- Grip surface on top of a shuttle's lifting deck; wooden pallets rest on it.
- Lies on a flat, painted steel shoulder 165 mm wide and 970 long.
- May add no more than 4 mm to the height.
- Carries 7.4 kN. The pallet must not slide when the shuttle brakes at 0.8 m/s², and the shuttle drives both lengthwise and sideways.
- The steel beneath may not be drilled, and screw heads would catch the boards.
- Should be replaceable when worn, and not rust where the wood scrapes it.
- 400 a year; no dedicated press tool.

Bare aluminium can be scraped without rusting, so I use 5052 sheet, 2 mm thick, and bond it down. That avoids both drilling and screw heads.

Raised bars give the grip. They stand 1.2 mm high, which makes 3.2 mm in all, and are 3 mm wide on top with 45° flanks. They lie in groups of five, with their middles 11.4 mm apart, and are up to 50 long, and neighbouring groups lean opposite ways. Every bar lies 33° off the strip's length, so none runs along the push: a bar of 50 spans 27 mm across it when the shuttle brakes along its length, and 42 mm when it brakes sideways.

The strip is 158 x 954 mm with its corners cut off at 18 mm. Bars near the rim are shortened, which leaves a flat border for the adhesive, where peeling would start.

A turret press makes everything with standard tools. One small rib tool forms each bar in a row of strokes, and the outline is parted but for small joints, which hold the strip in its sheet until the end.

The model, in CadQuery:

```python
"""Tread strip."""

import math
import cadquery as cq

STRIP_WIDTH = 158
STRIP_LENGTH = 954
STRIP_CORNER = 18
STRIP_T = 2
BAR_CELL, BAR_LENGTH, BAR_SHORTEST, BAR_WIDTH, BAR_HEIGHT, BAR_PITCH, BAR_MARGIN = (70, 108), 50, 12, 3, 1.2, 11.4, 7


def symmetric(half):
    """The points of a right half, followed by their mirror images."""
    return half + [(-x, y) for x, y in half[::-1]]


def strip_corners(inset=0):
    x, y, cut = STRIP_WIDTH / 2 - inset, STRIP_LENGTH / 2 - inset, STRIP_CORNER - inset * (2 - math.sqrt(2))
    return symmetric([(x - cut, -y), (x, cut - y), (x, y - cut), (x - cut, y)])


def strip_bars():
    """Each bar's middle, angle and length. Groups of five lean left and right in turn; bars are shortened at the rim."""
    rim, lean, bars = [cq.Vector(*p) for p in strip_corners(BAR_MARGIN)], math.degrees(math.atan2(BAR_CELL[0], BAR_CELL[1])), []
    for row in range(-10, 11):
        angle = 90 + (lean if row % 2 else -lean)
        c, s = math.cos(math.radians(angle)), math.sin(math.radians(angle))
        along, across = cq.Vector(c, s), cq.Vector(-c, s)
        for column in range(-4 + row % 2, 5, 2):
            for k in range(-2, 3):
                middle = cq.Vector(column * BAR_CELL[0] / 2, row * BAR_CELL[1] / 2) + across * (k * BAR_PITCH)
                low, high = -BAR_LENGTH / 2, BAR_LENGTH / 2
                for a, b in zip(rim, rim[1:] + rim[:1]):
                    inward = cq.Vector(a.y - b.y, b.x - a.x)
                    reach = (a - middle).dot(inward) / along.dot(inward)
                    low, high = (max(low, reach), high) if along.dot(inward) > 0 else (low, min(high, reach))
                if high - low >= BAR_SHORTEST:
                    centre = middle + along * ((low + high) / 2)
                    bars.append(((centre.x, centre.y), angle, math.floor(high - low + 1e-6)))
    return bars


def bar_form(length):
    return (
        cq.Workplane("XY")
        .slot2D(length + 2 * BAR_HEIGHT, BAR_WIDTH + 2 * BAR_HEIGHT)
        .extrude(BAR_HEIGHT, taper=45)
        .val()
    )


bars = cq.Workplane(
    obj=cq.Compound.makeCompound(
        [
            bar_form(length).moved(cq.Location(cq.Vector(*centre), cq.Vector(0, 0, 1), angle))
            for centre, angle, length in strip_bars()
        ]
    )
)

strip = (
    cq.Workplane("XY")
    .polyline(strip_corners())
    .close()
    .extrude(STRIP_T)
    .union(bars.translate((0, 0, STRIP_T)))
    .cut(bars)
)

result = strip
```
